This part closes a cylinder body and carries two jaw pivots. Distances run forward from the joint face.
- Body face 44.5 x 30 mm; four M4 x 10 screws on 36.5 x 22 mm; a 2 mm pin standing 2.4 mm proud, 14.3 mm from the centre along the long side and 7 mm along the short one, toward the side where the pinions enter, and to the right as seen from the front with that side up; a central 13.96 mm spigot, 1.5 mm long, to centre on.
- Pivots: 16 mm forward, 19.5 mm apart, parallel to the 30 mm side.
- Each pinion is 17.4 mm across and 5.8 mm wide, and enters from one side. Its bearings measure 13.03 and 18.22 mm, each seated 2.4 mm deep; their collars stand out 1.29 mm.
- Jaw forks, 13.7 mm wide with 0.12 mm play over the collars, swing 91°; their floors pass 13.8 mm from the pivot, and their cheeks reach 8.75 mm behind it.
- Rack: 7 mm, flats 6 mm apart, reaching 29.5 mm; its 10 mm rod enters 2.5 mm.
- A snap plug, 8.9 mm across, closes the front. It reaches 6 mm in and ends in a 9.6 mm barb, 1.05 mm long.
- Cylinder: 25 mm bore, up to 8 bar. This part holds its end piece in, against 393 N.
- Each jaw: 3 N m about its pivot, 2 N m sideways.
- 3,000 a year, five years.

A flange with a thin tower on it would waste most of a milled block, and 15,000 pieces can share a die. So the head is die-cast in A380 and machined only where something fits.

The forks and collars leave 11 mm for the tower. It is rounded at 12.4 mm about each pivot, which clears the fork floors, and ends in a flat nose at 30.5 mm.

Each gear room, 17.6 mm across and 6.2 mm wide, opens to one side. An 18.2 mm seat there and a 13 mm seat in the back wall are bored in line. Only 1.3 mm of metal parts the two larger seats, so those bearings may be pressed in only lightly.

The rack's way is broached: 7.6 mm round to clear the teeth, with flats 6.2 mm apart to clock it.

The flange is 6.5 mm thick, with 2 mm under the screw heads. A pocket 4.3 mm deep in its back evens out the walls, and a 10 mm rib from one wide face to the central boss lets the melt reach the tower.

The model, in build123d:

```python
"""Head. X runs from the joint face to the nose, and Z along the pivots. The gear rooms open toward +Z."""

import math
from build123d import *

DRILL_POINT = 140
M4_CLEAR = 4.5
EDGE, FINE_EDGE = 0.3, 0.2  # lead-ins and broken edges
DRAFT = 0.5  # on the flange's narrow faces and the tower's edges
BODY_W = 44.5
BODY_T = 30
BODY_R = 1
SCREW_PITCH = (36.5, 22)
PIN_D = 2
PIN_PLAY = 0.05
PIN_AT = (14.3, 7)
PIN_IN_HEAD = 2.7
REAM_STOCK = 0.2
REAM_ROOM = 0.7
FLANGE_T, SCREW_SEAT, RECESS_R = 6.5, 2, 3.75
TOWER_T, TOWER_H, NOSE_W, NOSE_R = 11, 30.5, 9, 6
PIVOT_H, PIVOT_PITCH = 16, 19.5
TOWER_R = (BODY_W - PIVOT_PITCH) / 2
PIVOTS = [(PIVOT_H, PIVOT_PITCH / 2), (PIVOT_H, -PIVOT_PITCH / 2)]
FLANGE_DRAFT = 2  # on the flange's wide faces
CAST_WALL, CAST_R, POCKET_DEPTH, CORE_DRAFT = 2.5, 0.8, 4.3, 4
FEED_RIB = 10  # width of the rib through which the melt reaches the boss and the tower
GEAR_BORE, GEAR_ROOM = 17.6, 6.2  # diameter and width
SPIGOT_D = 14
SPIGOT_SEAT, ROD_ROOM_D, ROD_ROOM_DEPTH = 2, 10.5, 4
WAY_D, WAY_MOUTH, WAY_AT = 7.6, 8, 8  # the rack's way clears its teeth, and from this depth two flats clock it
BUSH_D = 13
COVER_D = 18.2
PLUG_D = 9
PLUG_SEAT = 6
BARB_D = 9.6
BARB_GROOVE_W = 1.2


def turned(outline):
    """A section through the axis Z from (diameter, z) corners."""
    with BuildSketch(Plane.XZ) as section:
        Polygon(*[(d / 2, z) for d, z in outline], align=None)
    return section.sketch


def drill_tip(d):
    return d / 2 / math.tan(math.radians(DRILL_POINT / 2))


def pin_hole(d, depth):
    """The room of a blind reamed hole that goes down from z = 0."""
    pilot, drilled = PIN_D - REAM_STOCK, depth + REAM_ROOM
    with BuildPart() as hole:
        revolve(turned([(0, 0), (d + 2 * FINE_EDGE, 0), (d, -FINE_EDGE), (d, -depth), (pilot, -depth), (pilot, -drilled),
                        (0, -drilled - drill_tip(pilot))]), Axis.Z)
    return hole.part


def tower_outline(foot, taper=0.0):
    """The tower from x = foot: round about each pivot, then straight up to the flat nose."""
    lean = math.tan(math.radians(taper))
    radius, reach = TOWER_R - PIVOT_H * lean, Vector(TOWER_H - PIVOT_H, (NOSE_W - PIVOT_PITCH) / 2)
    slope = math.atan2(reach.Y, reach.X) + math.acos(radius / reach.length)
    crest = (PIVOT_H, PIVOT_PITCH / 2 + radius)
    shoulder = (PIVOT_H + radius * math.cos(slope), PIVOT_PITCH / 2 + radius * math.sin(slope))
    with BuildSketch() as outline:
        with BuildLine():
            Polyline((foot, 0), (foot, BODY_W / 2 - foot * lean), crest)
            RadiusArc(crest, shoulder, radius)
            Polyline(shoulder, (TOWER_H, NOSE_W / 2), (TOWER_H, 0), (foot, 0))
        make_face()
        mirror(about=Plane.XZ)
        fillet(outline.vertices().group_by(Axis.X)[-1], NOSE_R)
    return outline.sketch


def head_flange(stock=0.0):
    """The flange, here without machining stock: corner recesses in its front, and a pocket round the spigot's boss in its back."""
    with BuildPart() as pocket:
        with BuildSketch(Plane.YZ) as cross:
            Rectangle(BODY_W - 2 * CAST_WALL, SCREW_PITCH[1] - 2 * (RECESS_R + CAST_WALL))
            Rectangle(SCREW_PITCH[0] - 2 * (RECESS_R + CAST_WALL), BODY_T - 2 * CAST_WALL)
            Rectangle(FEED_RIB, BODY_T, align=(Align.CENTER, Align.MAX), mode=Mode.SUBTRACT)
            fillet(cross.vertices(), 2 * CAST_R)
        extrude(amount=POCKET_DEPTH, taper=CORE_DRAFT)
        with BuildSketch(Plane.YZ):
            Circle(SPIGOT_D / 2 + CAST_WALL)
        extrude(amount=FLANGE_T, taper=-CORE_DRAFT, mode=Mode.SUBTRACT)
        fillet(pocket.edges().group_by(Axis.X)[-1], CAST_R)
    with BuildPart() as flange:
        Box(FLANGE_T + stock, BODY_W, BODY_T, align=(Align.MIN, Align.CENTER, Align.CENTER))
        draft(flange.faces().filter_by(Axis.Y), Plane.YZ, DRAFT)
        draft(flange.faces().filter_by(Axis.Z), Plane.YZ, FLANGE_DRAFT)
        fillet(flange.edges().sort_by(SortBy.LENGTH)[:4], BODY_R)
        with BuildSketch(Plane.YZ.offset(SCREW_SEAT)):
            with GridLocations(*[pitch + BODY_T / 2 - 2 * RECESS_R for pitch in SCREW_PITCH], 2, 2):
                RectangleRounded(BODY_T / 2, BODY_T / 2, RECESS_R)
        extrude(amount=FLANGE_T, taper=-FLANGE_DRAFT / 2, mode=Mode.SUBTRACT)
        with BuildSketch(Plane.YZ):
            with GridLocations(*SCREW_PITCH, 2, 2):
                Circle(M4_CLEAR / 2)
        extrude(amount=SCREW_SEAT, mode=Mode.SUBTRACT)
        add(pocket.part, mode=Mode.SUBTRACT)
    return flange.part


def rack_way():
    """The broached section of the rack's way, with Y along the pivots."""
    with BuildSketch() as section:
        Circle(WAY_D / 2)
        Rectangle(WAY_D + 1, GEAR_ROOM, mode=Mode.INTERSECT)
    return section.sketch


flange, way, pin_seat = head_flange(), rack_way(), pin_hole(PIN_D + PIN_PLAY, PIN_IN_HEAD)
side, wall, floor = TOWER_T / 2, GEAR_ROOM / 2, TOWER_H - PLUG_SEAT
with BuildPart() as gear_room:
    revolve(turned([(0, side), (COVER_D + 2 * FINE_EDGE, side), (COVER_D, side - FINE_EDGE), (COVER_D, wall), (GEAR_BORE, wall),
                    (GEAR_BORE, -wall), (BUSH_D, -wall), (BUSH_D, FINE_EDGE - side), (BUSH_D + 2 * FINE_EDGE, -side), (0, -side)]), Axis.Z)
with BuildPart() as end_seats:
    revolve(turned([(0, 0), (SPIGOT_D + 2 * EDGE, 0), (SPIGOT_D, EDGE), (SPIGOT_D, SPIGOT_SEAT), (ROD_ROOM_D, SPIGOT_SEAT),
                    (ROD_ROOM_D, ROD_ROOM_DEPTH), (WAY_MOUTH, ROD_ROOM_DEPTH), (WAY_MOUTH, WAY_AT), (0, WAY_AT + WAY_MOUTH / 2)]), Axis.Z)
    revolve(turned([(0, floor), (BARB_D, floor), (BARB_D, floor + BARB_GROOVE_W), (PLUG_D, floor + BARB_GROOVE_W),
                    (PLUG_D, TOWER_H), (0, TOWER_H)]), Axis.Z)
with BuildPart() as head:
    add(flange)
    chamfer(head.faces().sort_by(Axis.X)[0].outer_wire().edges(), FINE_EDGE)
    chamfer(head.edges().group_by(Axis.X)[-1].sort_by(Axis.Y)[1:-1], EDGE)
    extrude(tower_outline(FLANGE_T, DRAFT), side, both=True)
    with Locations(*PIVOTS):
        add(gear_room.part, mode=Mode.SUBTRACT)
    add(end_seats.part, rotation=(0, 90, 0), mode=Mode.SUBTRACT)
    extrude(Plane.YZ * way, TOWER_H, dir=(1, 0, 0), mode=Mode.SUBTRACT)
    with Locations(Location((0, *PIN_AT), (0, -90, 0))):
        add(pin_seat, mode=Mode.SUBTRACT)

result = head.part
```
